At each corner of a pedestal's 15 mm steel base plate, a levelling foot pushes up with as much as 5.3 kN, and a block on top must spread that load along the plate and hold a short upright post. Taken from the plate's centre, the foot is at (300, 325), a welded tube ends at y 228, a sheet cover's side stands at x 240 and the plate's edge is at x 365; the post stands at (300, 238), 65 mm above the plate, with a 16 mm shoulder and an M10 stub 14 mm long, and carries hand loads only. The yearly need is 160, for indoor use.

A rib beside the tube spreads the foot's push over a longer strip, and height does that best. The block is 65 mm high and 20 mm thick, which gives 20 × 65² / 6 = 14,100 mm³ of section modulus where it is whole. The post's tapped hole, in line with the foot at x 300, leaves about 9,000 mm³ there. Even if the block took the whole push at mid-length and were held only at its ends, that would be 5,300 × 124 / 4 / 9,000 = 18 MPa, which is little for S235. It runs from x 241, just clear of the cover, to the plate's edge at 365.

The 20 mm also suits the post: its 16 mm shoulder sits fully on the edge, and M10 leaves 5 mm of steel on each side. The thread is 18 mm deep for a 14 mm stub, so the shoulder seats before the stub bottoms.

The outer end leans in by 26 mm over the height, and the two upper corners are rounded 2 mm. S235 welds to the base without preparation. The profile is laser cut from plate, tapped in its top edge and tumbled to take off the burrs.

CAD program (FreeCAD, mm):

```python
"""Corner block, drawn lying on its side: x runs outward from 241 mm off the plate's centre, y is the height above the plate and z the thickness."""

import math
import FreeCAD as App
import Part
from FreeCAD import Vector

PITCH = {10: 1.5}
DRILL_POINT = 140
HALF_W = 365
SLOPE = 0.4
CORNER_X, CORNER_H, CORNER_T = 241, 65, 20
FOOT_X = 300

width = HALF_W - CORNER_X
points = [(0, 0), (width, 0), (width - SLOPE * CORNER_H, CORNER_H), (0, CORNER_H), (0, 0)]
outline = Part.makePolygon([Vector(x, y, 0) for x, y in points])
block = Part.Face(outline).extrude(Vector(0, 0, CORNER_T))

# The two upper corners, along the thickness
corners = [e for e in block.Edges
           if abs(e.CenterOfMass.y - CORNER_H) < 1e-6 and abs(e.CenterOfMass.z - CORNER_T / 2) < 1e-6]
block = block.makeFillet(2, corners)

# M10 thread, 18 deep from the top, with its core hole two pitches deeper
d, depth = 10, 18
deep = depth + 2 * PITCH[d]
core = (d - PITCH[d]) / 2
point = core / math.tan(math.radians(DRILL_POINT / 2))
mouth = Vector(FOOT_X - CORNER_X, CORNER_H, CORNER_T / 2)
down = Vector(0, -1, 0)

block = block.cut(Part.makeCylinder(d / 2, depth, mouth, down))
block = block.cut(Part.makeCylinder(core, deep, mouth, down))
block = block.cut(Part.makeCone(core, 0, point, mouth + down * deep, down))

result = block
Part.show(result)
```
